A prosthetic hand plugs into its wrist through this part, which also carries the hand's frame. From the floor of the wrist's 34 mm cup, which is 10 mm deep, three ball-ended screws with 2.5 mm balls point inward at 5 mm, and a 3 mm drive pin stands 2.8 mm high, 13.5 mm toward the back of the hand. An electrical socket with screw heads fills 18 mm diameter up to 3 mm, and its 8 mm plug runs on along the axis. The rubber palm's lip, 37 mm inside, sits between 10.3 and 13.5 mm. Two frame plates start at 16.2 mm with their inner faces 29 mm apart, each with M3 screws at 21 mm, 6.5 mm above and below the axis. A circuit board rests at 27.5 mm on M2.5 screws 10.7 mm to each side and 1.5 mm toward the back. The wrist turns it with up to 1.7 N m, and the fingers lift 1 kg about 130 mm away. Five are made a year.

Most of the fits are round, so the part is turned from 7075 bar and only its front end is milled. The spigot is 33.94 mm in the 34 mm cup. A groove 2 mm wide and 31 mm across takes the three balls, which ride on its edges and hold the hand without play.

Torque does not rely on those screws. The drive pin enters a 3.1 mm blind hole and takes 1.7 / 0.0135 = 126 N.

Beyond the cup's mouth, a 38 mm seat stretches the rubber lip by 1 mm, and a 41 mm flange keeps it from slipping forward. The front is a block, 29 × 24 mm, whose sides set the frame plates' spacing; each side has two M3 threads, 6 mm deep. Two bosses 1.5 mm high lift the board clear of the block. A 20 mm recess clears the electrical socket and its screws, and an 8 mm bore guides the plug.

The part in CadQuery (millimetres):

```python
"""Hand plug. x runs toward the fingers, and the cup's floor lies at x = 4; z points toward the palm."""

import cadquery as cq

PITCHES = {2.5: 0.45, 3: 0.5}
WIRE_BORE = 8
CUP_BORE = 34
CUP_FLOOR = 4
LOCK_X = 9
DRIVE_PIN_R = 13.5
PLUG_FACE = 20
PLUG_END = 30
PLUG_BLOCK = (29, 24)
LIP_SEAT_D = 38
LIP_END = 17.5
LOCK_GROOVE = (2, 31)
PLUG_ROOM_END = 14
HAND_BOARD_AT = (PLUG_END + 1.5, 0, -3)
HAND_BOARD_HOLES = [(-10.7, 1.5), (10.7, 1.5)]
HAND_BOARD_BOSS = 5.5
PLUG_R = (CUP_BORE - 0.06) / 2
HAND_PLUG = [
    (CUP_FLOOR, 0),
    (CUP_FLOOR, PLUG_R - 0.8),
    (CUP_FLOOR + 0.8, PLUG_R),
    (LOCK_X - LOCK_GROOVE[0] / 2, PLUG_R),
    (LOCK_X - LOCK_GROOVE[0] / 2, LOCK_GROOVE[1] / 2),
    (LOCK_X + LOCK_GROOVE[0] / 2, LOCK_GROOVE[1] / 2),
    (LOCK_X + LOCK_GROOVE[0] / 2, PLUG_R),
    (14.3, PLUG_R),
    (14.3, LIP_SEAT_D / 2),
    (LIP_END, LIP_SEAT_D / 2),
    (LIP_END, 41 / 2),
    (PLUG_FACE - 0.8, 41 / 2),
    (PLUG_FACE, 41 / 2 - 0.8),
    (PLUG_FACE, 0),
]
PLATE_Y = PLUG_BLOCK[0] / 2
PLATE_SCREWS = [(25, -6.5), (25, 6.5)]


def tapped(m, length):
    """Sizes for cboreHole of a blind thread of that length, drilled three pitches deeper."""
    return m - PITCHES[m], m, length, length + 3 * PITCHES[m]


floor = cq.Workplane("ZY", origin=(CUP_FLOOR, 0, 0))
end = cq.Workplane("YZ", origin=(PLUG_END, 0, 0))
board = cq.Workplane("YZ", origin=HAND_BOARD_AT)

block = (
    cq.Workplane("YZ", origin=(PLUG_FACE, 0, 0))
    .rect(*PLUG_BLOCK)
    .extrude(PLUG_END - PLUG_FACE)
    .edges("|X")
    .fillet(3)
)
bosses = (
    board.pushPoints(HAND_BOARD_HOLES)
    .circle(HAND_BOARD_BOSS / 2)
    .extrude(PLUG_END - HAND_BOARD_AT[0])
)

result = (
    cq.Workplane("XY")
    .polyline(HAND_PLUG)
    .close()
    .revolve(360, (0, 0, 0), (1, 0, 0))
    .union(block)
    .union(bosses)
    # room for the plug, and the wire bore with its chamfered mouth
    .copyWorkplane(floor)
    .pushPoints([(0, 0)])
    .hole(20, PLUG_ROOM_END - CUP_FLOOR)
    .copyWorkplane(end)
    .pushPoints([(0, 0)])
    .cskHole(WIRE_BORE, WIRE_BORE + 1, 90)
    # plate screws, from both sides
    .copyWorkplane(cq.Workplane("ZX", origin=(0, PLATE_Y, 0)))
    .pushPoints([(z, x) for x, z in PLATE_SCREWS])
    .cboreHole(*tapped(3, 6))
    .copyWorkplane(cq.Workplane("XZ", origin=(0, -PLATE_Y, 0)))
    .pushPoints(PLATE_SCREWS)
    .cboreHole(*tapped(3, 6))
    # drive pin
    .copyWorkplane(floor)
    .pushPoints([(-DRIVE_PIN_R, 0)])
    .hole(3.1, 3.2)
    # hand board screws
    .copyWorkplane(board)
    .pushPoints(HAND_BOARD_HOLES)
    .cboreHole(*tapped(2.5, 5.2))
)
```
